When a survey boat is set down ashore, something has to keep its propellers off the ground. This guard sits under each thruster.

- The thruster's body is a cylinder 80 mm across. Measured forward from the propeller's mid-plane, M4 threads face downward at 51 and 156 mm. The first begins 3.55 mm inside the surface, behind a 4.5 mm clearance hole; the second begins at the surface.
- The propeller sweeps a radius of 101 mm. The guard must reach 115 mm below the shaft's axis.
- It stands in the water flow, so it must be slim from ahead.
- Ashore it takes 340 N upward, and 170 N sideways at its tip when the boat is slewed.
- Salt water, gravel and concrete.
- Supply 160 a year; it will wear and must be replaceable with a hex key.

The sideways load governs. At the fin's root, 63 mm above the tip, it makes 10.7 N m.

I sinter the part from PA12 with the fin lying in the plane of the layers, so the bending stress runs along them. The fin is elliptical: 80 x 16 mm at its root and 46 x 10 mm at the tip. The root's modulus is about 2,010 mm³, so the stress is 5 MPa, and the shape stays thin from ahead.

A shoe 126 mm long and 36 mm wide is hollowed to fit the cylinder. Contact pressure points at the axis and can't stop the shoe from rolling round the body. The two screws must, in shear: 170 x 115 over two screws at the body's surface, 40 mm from its axis, is about 240 N each. Their heads sink into 8 mm counterbores, one behind the fin and one ahead, where a key reaches them.

CAD program (CadQuery, mm):

```python
"""Skeg, the guard under a thruster. z runs forward along the shaft's axis, from 36 mm behind the propeller's mid-plane; x points up."""

import cadquery as cq

CLEAR = {3: 3.4, 4: 4.5, 5: 5.5, 6: 6.6, 8: 9, 10: 11}  # ISO 273 medium
POD_Z = 115
POD_D = 80
BODY_AT = 82
NOSE_TIP = 312
SPIGOT_SCREW = 5
SHOE, SHOE_W, SHOE_R, SHOE_BLEND = (77, 203), 36, 52, 4
SKEG_SCREWS = [(BODY_AT + SPIGOT_SCREW, 45), (192, 48)]  # place, and the seat's radius: one behind the fin, whose thread lies deeper, and one ahead of it
SKEG = [(SHOE_R - 1, 138, 80, 16), (POD_Z, 132, 46, 10)]  # radius, middle, chord, thickness; ashore the boat stands on both skegs and both keels

POD_R = POD_D / 2

shoe = (
    cq.Workplane("YZ", origin=(-SHOE_R, 0, sum(SHOE) / 2))
    .slot2D(SHOE[1] - SHOE[0], SHOE_W, 90)
    .extrude(SHOE_R - POD_R + 6)
    .faces("<X")
    .edges()
    .fillet(SHOE_BLEND)
)

sections = [
    cq.Workplane("YZ", origin=(-r, 0, middle)).ellipse(thick / 2, chord / 2).val()
    for r, middle, chord, thick in SKEG
]
fin = cq.Workplane(obj=cq.Solid.makeLoft(sections))

skeg = shoe.union(fin).cut(cq.Workplane("XY").circle(POD_R).extrude(NOSE_TIP))
for z, seat in SKEG_SCREWS:
    skeg = skeg.cut(cq.Workplane("YZ", origin=(0, 0, z)).circle(CLEAR[4] / 2).extrude(-SHOE_R))
    skeg = skeg.cut(cq.Workplane("YZ", origin=(-seat, 0, z)).circle(8 / 2).extrude(-SHOE_R))

result = skeg
```
